The wrist motor of a take-out robot hangs out in the open beside the arm, and needs a cover against oil and knocks. Its adapter has a collar of 96 mm diameter, then a spigot of 92.7 mm that stands 22 mm out from the collar, with M4 threads on opposite sides, 11 mm from the collar.

The motor begins at the spigot's end. It is 60 mm square and 109 long, and the corners of its plugs reach 45.3 mm from the axis. Its two cables, of 7 and 6 mm, come in from above, a quarter turn from the threads and 4 mm to one side of the axis, through a rubber grommet for a 28 mm hole about 42 mm from the collar. A fixed bracket lies above too, 60 mm from the axis, and its screw heads reach in to 52 mm. The cover moves with the arm, so weight counts. 300 a year.

A round, closed cup has no seam to let oil in, and at 300 a year it can be spun over a mandrel. Aluminium 1050 spins well from a soft blank, and hardens to about H14 as it is formed. In a 1.5 mm wall it adds little to the arm.

The outside is 96 mm, flush with the collar, and 4 mm clear of the bracket's screw heads. The bore of 93 mm slides over the spigot with 0.3 mm of play, and clears the plugs' corners by 1.2 mm. The cup is 137 mm long, so its floor stays 4.5 mm behind the motor. The inner radius of 8 mm at the floor lets the metal flow without thinning at a sharp corner.

Two M4 screws hold it from the sides, through holes drilled in a jig. The 28 mm cable hole sits 4 mm to one side of the axis. There are no vents, because they would let the oil in. So would the cable hole with a plain grommet: it faces up, and a bore of 22 mm is about four fifths open round the two cables. The grommet's designer is therefore asked for a closed one of nitrile rubber, which withstands oil. It fits the same 28 mm hole, whose edge drops by up to 3.5 mm round the can, so its groove for the 1.5 mm wall is moulded to that curve. It is pierced to grip each cable. It stands out no more than 2 mm, which leaves 2 mm under the bracket's screw heads. The cables are threaded through it by their bare ends, and drawn back through it as the can slides on. The motor's heat must leave through the wall and the adapter, which needs a test at full duty.

The part in FreeCAD (millimetres):

```python
"""Motor can: its mouth meets the collar at z = 0, and its floor lies toward +z. On the arm z is level, and -y, with the cable hole, points up."""

import FreeCAD as App
import Part
from FreeCAD import Vector

X, Y = Vector(1, 0, 0), Vector(0, 1, 0)
CLEARANCE = {3: 3.4, 4: 4.5, 5: 5.5, 6: 6.6, 8: 9, 10: 11}
THIN_SHEET = 1.5
CAN_D = 96
CAN_L = 137
CAN_R = 8
CAN_HOLE, CAN_HOLE_AT, CAN_SCREW_Z = 28, (-4, 42), 11


def rounded(d, length, radius):
    """A cylinder on z = 0 with its top edge rounded."""
    body = Part.makeCylinder(d / 2, length)
    return body.makeFillet(radius, [e for e in body.Edges if e.CenterOfMass.z > length - 0.01])


t, inner = THIN_SHEET, CAN_D - 2 * THIN_SHEET
can = rounded(CAN_D, CAN_L, CAN_R + t).cut(rounded(inner, CAN_L - t, CAN_R))
for out in (X, -X):
    start = out * (CAN_D / 2 - t - 1) + Vector(0, 0, CAN_SCREW_Z)
    can = can.cut(Part.makeCylinder(CLEARANCE[4] / 2, t + 2, start, out))
hole_x, hole_z = CAN_HOLE_AT
can = can.cut(Part.makeCylinder(CAN_HOLE / 2, CAN_D / 4 + 1, Vector(hole_x, -CAN_D / 2 - 1, hole_z), Y))  # cable entry, shut by a closed grommet

result = can
Part.show(result)
```
